The last link of the little finger on an artificial hand; the tendon that bends the finger ends in it. Ten a year, indoors.

Datum: the joint's pin, with lengths toward the tip.

- Joint: fork slot 9.7 mm in the link before, 3 mm pin tight in that fork. The fork's faces stop this part at 11° and 35° of bend; they lie 4 mm from the pin and are tipped 24° and 0° to the back.
- A return spring, 6 mm across and 5.6 mm long, sits on the pin; its 9 mm leg presses on this part.
- The tendon pulls with 40 N, 4 mm palmward of the pin. It ends behind a 3 x 5 mm brass bar at 12 mm, in a ferrule and knot, 2 mm thick and 5 mm long together.
- A clear sleeve, 15 mm wide inside, covers the part and runs on past it. Its 2.3 mm button hole is at 18 mm, 2.5 mm to the back of the pin, in the flank toward the ring finger (-x).
- The tip is seen through the sleeve and grips through it.
- Sideways push: 4 N, 34 mm out.

The tendon's end decides the inside. The line has to be threaded from the tip, so a 3 mm hole runs from the bar out through the pad. Ferrule and knot follow it in and lie hidden, reaching 5 mm beyond the bar. The bar is glued in a blind pocket across a 6 mm channel. At its blind end it rests on 1.5 x 3 mm, where 22 of the 40 N give 5 MPa.

The inner end face is tipped 35°, so it meets the fork's 24° face at 11° and its 0° face at 35°. The tongue is two lugs of 1.6 mm with the spring between them, reamed to 3.1 mm so that they turn freely on the pin.

Outside, the section is a full oval, 15 mm wide, that closes to a rounded nose 25 mm from the pin. Two mouths in it could cut the sleeve or mark what is held. The tendon's hole meets the pad at a lip of under 45°, so its mouth is rounded to 0.3 mm. The bar's pocket opens in the flank, and at its nearest the bar ends only 0.1 mm under the surface: a rounding of 0.3 mm there would bare the brass edge. So epoxy in the part's colour fills the pocket over the bar, and is rubbed level with the flank before the sleeve goes on. One round-headed stud on the flank buttons the sleeve.

PA12 powder printing gives the nose and the crossing holes together, with no tool for ten pieces.

CAD program (build123d, mm):

```python
"""Short fingertip."""

import math
from bisect import bisect
from collections import namedtuple
from functools import cache
from itertools import accumulate
from build123d import *

GAP = 0.15                          # between printed pieces that don't move
FAR = 60                            # length of cuts that run right out of a piece
FULL_RANGE, END_RANGE, THUMB_RANGE = 90, 24, 60
END_STOP = 11                       # the end joint stays bent this much when the finger is open
ROOT_SLOPE, MIDDLE_SLOPE, TIP_SLOPE = -20, -40, -35   # lean of each segment's inner end face
FACE_OFFSET = 4                     # pin to the end faces, which are the stops
BACK = 9.5                          # pin to the back of a segment
FULLNESS = 3                        # of a digit's section: 2 would be an ellipse
EDGE_R, PAD_AT_FORK = 1.2, 5
ROOT_SWELL = 0.3                    # a root segment is so much fuller in its middle, where its sleeve lies, and leaner at its ends
PIN_TIGHT = 2.95
PIN_FREE = 3.1
TONGUE_W, TONGUE_R, FORK_W, FORK_R = 9.2, 3.5, 9.7, 5.8
CHANNEL_W, CHANNEL_PALM = 6, 5
TENDON_Y = 4
NOTCH_W, LIP_DOWN, LIP_R = 2, 4.5, 1.5              # in a bent joint the tendon runs through a notch in the fork, over a round lip
BAR_W = 3
BAR_H = 5
BAR_SEAT = 4.5
WIRE_D = 0.6
COIL_R = 2.7
LEG = 9
KNOT_D = 2
MOUTH_R = 0.3                       # round on the mouth of the tendon's hole, whose lip in the pad would be sharp
LEAD_FLOOR = 6.5
LEAD_GROOVE_W = 2
LEAD_BEND_R, PAD_Z, PAD_ROOM = 6, 12, 4.8           # room for its bend round the pin, and for the solder joints on the film's pad
KNUCKLE_W = 15
FOLD_ROOM = 17.5                                    # the palm is cut away so far under a folded finger
Segment = namedtuple("Segment", "length width pad slope joint bar_z flank")
WIDE, NARROW = 16, 15
MIDDLE_JOINT = (MIDDLE_SLOPE, 0, FULL_RANGE)
END_JOINT = (TIP_SLOPE, END_STOP, END_RANGE)
THUMB_END_JOINT = (TIP_SLOPE, 0, THUMB_RANGE)
SEGMENTS = {
    "Root segment": Segment(30, WIDE, 12.5, ROOT_SLOPE, MIDDLE_JOINT, 16, -1),
    "Long root segment": Segment(32, WIDE, 13.5, ROOT_SLOPE, MIDDLE_JOINT, 18, -1),
    "Short root segment": Segment(25, NARROW, 10, ROOT_SLOPE, MIDDLE_JOINT, 13, -1),
    "Middle segment": Segment(23, WIDE, 13, MIDDLE_SLOPE, END_JOINT, 14, -1),
    "Short middle segment": Segment(22, NARROW, 9.5, MIDDLE_SLOPE, END_JOINT, 13.5, -1),
    "Fingertip": Segment(26, WIDE, 11, TIP_SLOPE, None, 13, None),
    "Long fingertip": Segment(31, WIDE, 13, TIP_SLOPE, None, 18, None),
    "Short fingertip": Segment(25, NARROW, 9, TIP_SLOPE, None, 12, None),
    "Thumb segment": Segment(28, WIDE, 12, ROOT_SLOPE, THUMB_END_JOINT, 15, 1),
    "Thumb tip": Segment(26, WIDE, 11, TIP_SLOPE, None, 13, 1),
}
CUP_W = 28                          # half width of the palm's hollow
SKIN = 1
STUD_NECK = 2.4
STUD_HEAD = (3.6, 0.8)
FLANK_STUD = (-2.5, 18)
ROOT_HEM = (3.5, 11)                                # on the back and the flank: the hem falls back
LAP_LIFT = 1.2
LAP_FROM = 2
UP = (Align.CENTER, Align.CENTER, Align.MIN)


def sin(degrees):
    return math.sin(math.radians(degrees))


def cos(degrees):
    return math.cos(math.radians(degrees))


def tan(degrees):
    return math.tan(math.radians(degrees))


def blend(rows, run, s):
    """The row at s, on curves that pass through the rows (which stand at run) and never overshoot them."""
    def rate(k):
        return [(b - a) / (run[k + 1] - run[k]) for a, b in zip(rows[k], rows[k + 1])]

    def slope(k):
        before, after = rate(max(k - 1, 0)), rate(min(k, len(rows) - 2))
        return [2 * p * q / (p + q) if p * q > 0 else 0 for p, q in zip(before, after)]

    k = min(max(bisect(run, s) - 1, 0), len(rows) - 2)
    h = run[k + 1] - run[k]
    t = (s - run[k]) / h
    return tuple((1 + 2 * t) * (1 - t) ** 2 * a + t * (1 - t) ** 2 * h * p + t * t * (3 - 2 * t) * b + t * t * (t - 1) * h * q
                 for a, b, p, q in zip(rows[k], rows[k + 1], slope(k), slope(k + 1)))


def girth_point(row, angle, grow=0):
    """The point of a row's outline at an angle from the middle of the back toward +x."""
    z, left, right, back, front, mid, n_back, n_front, cup = row
    u, v = sin(angle), -cos(angle)
    n, depth = (n_front, front - mid) if v > 0 else (n_back, mid - back)
    r = (abs(u) ** n + abs(v) ** n) ** (-1 / n)
    x = (left + right) / 2 + ((right - left) / 2 + grow) * r * u
    hollow = cup * math.exp(-(x / CUP_W) ** 2) * max(v, 0) ** 2
    return Vector(x, mid + (depth + grow) * r * v - hollow, z)


def girth(row, grow=0, count=24):
    # it starts on the +x flank, so that the loft's seam keeps clear of the tendon's hole
    points = [girth_point(row, 90 + 360 * k / count, grow) for k in range(count)]
    return Wire([Edge.make_spline(points, periodic=True, parameters=list(range(count + 1)))])


@cache
def body(rows, grow=0, count=18):
    """A smooth solid along z through the rows, lofted at even steps; grow swells it all round."""
    run = [0, *accumulate(math.hypot(b[0] - a[0], max(abs(q - p) for p, q in zip(a[1:5], b[1:5]))) for a, b in zip(rows, rows[1:]))]
    return Solid.make_loft([girth(blend(rows, run, run[-1] * k / (count - 1)), grow) for k in range(count)])


def slab(x=(-2 * FAR, 2 * FAR), y=(-2 * FAR, 2 * FAR), z=(-2 * FAR, 3 * FAR)):
    return Solid.make_box(x[1] - x[0], y[1] - y[0], z[1] - z[0], Plane((x[0], y[0], z[0])))


def rod(a, b, d, before=0, beyond=0):
    """A cylinder from a to b, lengthened at either end."""
    a, way = Vector(a), Vector(b) - Vector(a)
    return Solid.make_cylinder(d / 2, way.length + before + beyond, Plane(a - way.normalized() * before, z_dir=way))


def facing(at, way):
    """A place at this point whose z looks that way."""
    return Plane(at, z_dir=way).location


def face_point(lean, along):
    """(y, z) on an end face that leans toward the palm, measured from the foot of the pin."""
    return FACE_OFFSET * sin(lean) + along * cos(lean), FACE_OFFSET * cos(lean) - along * sin(lean)


@cache
def beyond_gable(joint, half_width, reach=25, shelf=False):
    """What lies beyond a fork's two stop faces. Their ridge is rounded, to clear the next segment as it turns."""
    slope, stop, span = joint
    first, last = slope + stop, slope + stop + span
    ridge = face_point(first, FACE_OFFSET * tan(span / 2))
    back, palm = face_point(first, -reach), face_point(last, FOLD_ROOM if shelf else reach)
    with BuildPart() as part:
        with BuildSketch(Plane.YZ) as side:
            Polygon(back, ridge, palm, (FAR, palm[1]), (FAR, FAR), (back[0], FAR), align=None)
            fillet(side.vertices().sort_by_distance((*ridge, 0))[0], FACE_OFFSET + 0.4 / (1 / cos(span / 2) - 1))
        extrude(amount=half_width, both=True)
    return part.part


@cache
def fork_room():
    """Slot for the next tongue, pin hole, the channel for spring leg and tendon, and the tendon's notch."""
    with BuildPart() as part:
        with BuildSketch(Plane.YZ):
            Circle(FORK_R)
        extrude(amount=FORK_W / 2, both=True)
        add(channel(-LEG - 2, FORK_R))
        add(rod((KNUCKLE_W, 0, 0), (-KNUCKLE_W, 0, 0), PIN_TIGHT))
        with BuildSketch(Plane.YZ) as notch:
            Polygon((0, -LEG), (CHANNEL_PALM, -LEG), (CHANNEL_PALM, -LIP_DOWN), (FOLD_ROOM, -LIP_DOWN), (FOLD_ROOM, FORK_R), (0, FORK_R), align=None)
            fillet(notch.vertices().sort_by_distance((CHANNEL_PALM, -LIP_DOWN, 0))[0], LIP_R)
        extrude(amount=NOTCH_W / 2, both=True)
    return part.part


def channel(low, high):
    return slab((-CHANNEL_W / 2, CHANNEL_W / 2), (-COIL_R - WIRE_D / 2, CHANNEL_PALM), (low, high))


@cache
def lead_room(flank, low, high, d):
    """The groove for the skin's lead in a flank, from low to a round room at high."""
    with BuildPart() as part:
        with BuildSketch(Plane.YZ.offset(flank * LEAD_FLOOR)):
            with Locations((0, high)):
                Circle(d / 2)
                Rectangle(LEAD_GROOVE_W, high - low, align=(Align.CENTER, Align.MAX))
        extrude(amount=flank * WIDE / 2)
    return part.part


def is_root(size):
    return size.slope == ROOT_SLOPE


def segment_rows(size):
    half, full = size.width / 2, (0, FULLNESS, FULLNESS, 0)
    if size.joint:
        swell = ROOT_SWELL * is_root(size)
        return ((-7, 0.4 - half, half - 0.4, swell - BACK, size.pad - 5, *full), (size.bar_z - 1, -half - swell, half + swell, -BACK - swell, size.pad, *full),
                (size.length + 7, swell - half, half - swell, swell - BACK, PAD_AT_FORK, *full))
    rows = [(-7, -half, half, -BACK, size.pad, *full), (size.bar_z - 3, -half, half, -BACK, size.pad, *full)]
    nose_z, nose_y = rows[-1][0], -4
    for along, girth_left in ((0.3, 0.96), (0.55, 0.85), (0.75, 0.69), (0.9, 0.49), (0.97, 0.3), (1, 0.1)):
        n = FULLNESS - (FULLNESS - 2) * along
        rows.append((nose_z + along * (size.length - nose_z), -half * girth_left ** 0.8, half * girth_left ** 0.8,
                     nose_y + (-BACK - nose_y) * girth_left ** 0.6, nose_y + (size.pad - nose_y) * girth_left, nose_y * (1 - girth_left), n, n, 0))
    return tuple(rows)


def flare(size):
    """How fast the sleeve of a root segment widens."""
    return LAP_LIFT / (size.length - LAP_FROM - ROOT_HEM[0]) * is_root(size)


def stud_place(size):
    """On the inner face of a segment's sleeve, on the side of the skin's lead, or at -x where there is none, as here."""
    side, (y, z) = size.flank or -1, FLANK_STUD
    return facing((side * (size.width / 2 + flare(size) * (z - ROOT_HEM[0])), y, z), (side, 0, -flare(size)))


@cache
def stud(skin, root):
    """Reaches so far under the inner face of a skin of this thickness."""
    with BuildPart() as part:
        with Locations((0, 0, skin + GAP)):
            Cylinder(STUD_HEAD[0] / 2, STUD_HEAD[1], align=UP)
        fillet(part.faces().sort_by(Axis.Z)[-1].edges(), STUD_HEAD[1] - 0.1)
        add(rod((0, 0, -root), (0, 0, skin + GAP), STUD_NECK))
    return part.part


size = SEGMENTS["Short fingertip"]

inner_face = Plane((0, *face_point(size.slope, 0)), x_dir=(1, 0, 0), z_dir=(0, sin(size.slope), cos(size.slope)))
with BuildPart() as part:
    add(body(segment_rows(size), count=7 if size.joint else 16))
    split(bisect_by=inner_face)
    if size.joint:
        add(Pos(Z=size.length) * beyond_gable(size.joint, size.width), mode=Mode.SUBTRACT)
    ends = [face for face in part.faces() if face.geom_type != GeomType.BSPLINE and face.area > 10]
    fillet([edge for face in ends for edge in face.edges() if edge.geom_type == GeomType.BSPLINE], EDGE_R)
    with BuildSketch(Plane.YZ):
        Circle(TONGUE_R)
        Rectangle(2 * TONGUE_R, FACE_OFFSET + 1, rotation=-size.slope, align=(Align.CENTER, Align.MIN))
    extrude(amount=TONGUE_W / 2, both=True)
    add(rod((-TONGUE_W, 0, 0), (TONGUE_W, 0, 0), PIN_FREE), mode=Mode.SUBTRACT)
    spring_room = slab((-CHANNEL_W / 2, CHANNEL_W / 2), (-FORK_R, FORK_R), (-FORK_R, FORK_R))
    add(spring_room.split(inner_face, Keep.BOTTOM), mode=Mode.SUBTRACT)
    add(channel(-FORK_R, size.length if size.joint else size.bar_z), mode=Mode.SUBTRACT)
    if size.joint:
        add(Pos(Z=size.length) * fork_room(), mode=Mode.SUBTRACT)
    else:  # the tendon is fed in through the pad; its ferrule and knot lie in this hole
        add(rod((0, TENDON_Y, size.bar_z), (0, TENDON_Y, size.length), KNOT_D + 1), mode=Mode.SUBTRACT)
        hole = part.faces().filter_by(GeomType.CYLINDER).sort_by(Axis.Z)[-1]
        fillet(hole.edges().filter_by(GeomType.BSPLINE), MOUTH_R)  # its mouth in the pad
    # the bar's pocket; over the bar it is filled with epoxy, level with the flank
    with Locations((-BAR_SEAT, TENDON_Y, size.bar_z)):
        Box(size.width, BAR_W + GAP, BAR_H + GAP, align=(Align.MIN, Align.CENTER, Align.CENTER), mode=Mode.SUBTRACT)
    if size.flank:
        add(lead_room(size.flank, 0, PAD_Z, PAD_ROOM), mode=Mode.SUBTRACT)
    if is_root(size):
        add(lead_room(size.flank, PAD_Z, size.length, 2 * LEAD_BEND_R), mode=Mode.SUBTRACT)
    add(stud_place(size) * stud(SKIN, 2.5))

result = part.part
```
